Rubber fuel hoses slip off plain pipes. The pipes of this petrol pump are cut off square, so each needs an added end that holds its hose.
- Pipe: steel, 8 mm outside, 6.4 mm bore. It is brazed at its other end and plated afterwards.
- Hose: 8 mm bore, pushed on by hand and held by a clip behind the raised part.
- The bore must not be narrowed.
- The joint to the pipe must be tight against petrol at 36 kPa and stand engine vibration at up to 110 °C.
- Two on each pump, 40,000 a year.

The pipe is brazed and plated anyway, so this end can be brazed on in the same way. It is a ring of mild steel S235, turned from bar in one holding and parted off.

A socket of 8.1 mm slips 3.5 mm over the pipe, with a 0.05 mm gap all round for the braze. That gives about 88 mm² of joint. Beyond the socket the bore is 6.4 mm, the same as the pipe's.

Outside, the nose is 7.6 mm across, so an 8 mm hose starts on it freely. It swells to about 9.4 mm over a rounded crest, then falls to 8.6 mm at the back. The hose is stretched at the crest and closes behind it, where the clip goes. The thin rear edge leaves a step of only 0.3 mm down to the pipe. The whole piece is 7.5 mm long.

The model, in FreeCAD:

```python
"""Hose bead."""

import math

import FreeCAD as App
import Part
from FreeCAD import Vector

PIPE_D = 8
PIPE_BORE = 6.4
BRAZE_PLAY = 0.1
BEAD, BEAD_LAP = [(4.3, 0), (4.8, 3), (3.8, 7.5)], 3.5
BEAD_RADIUS = 5

socket = (PIPE_D + BRAZE_PLAY) / 2

# A half section, rounded at the crest of the bead
bottom, crest, top = [Vector(x, 0, z) for x, z in BEAD]
down = (bottom - crest).normalize()
up = (top - crest).normalize()
inward = (down + up).normalize()
half_angle = down.getAngle(up) / 2
setback = BEAD_RADIUS / math.tan(half_angle)

arc_start = crest + down * setback
arc_mid = crest + inward * (BEAD_RADIUS / math.sin(half_angle) - BEAD_RADIUS)
arc_end = crest + up * setback

arc = Part.Arc(arc_start, arc_mid, arc_end).toShape()
outline = Part.makePolygon(
    [
        arc_end,
        top,
        Vector(PIPE_BORE / 2, 0, BEAD[-1][1]),
        Vector(PIPE_BORE / 2, 0, BEAD_LAP),
        Vector(socket, 0, BEAD_LAP),
        Vector(socket, 0, 0),
        bottom,
        arc_start,
    ]
)
section = Part.Face(Part.Wire([arc] + outline.Edges))

result = section.revolve(Vector(0, 0, 0), Vector(0, 0, 1), 360)
Part.show(result)
```
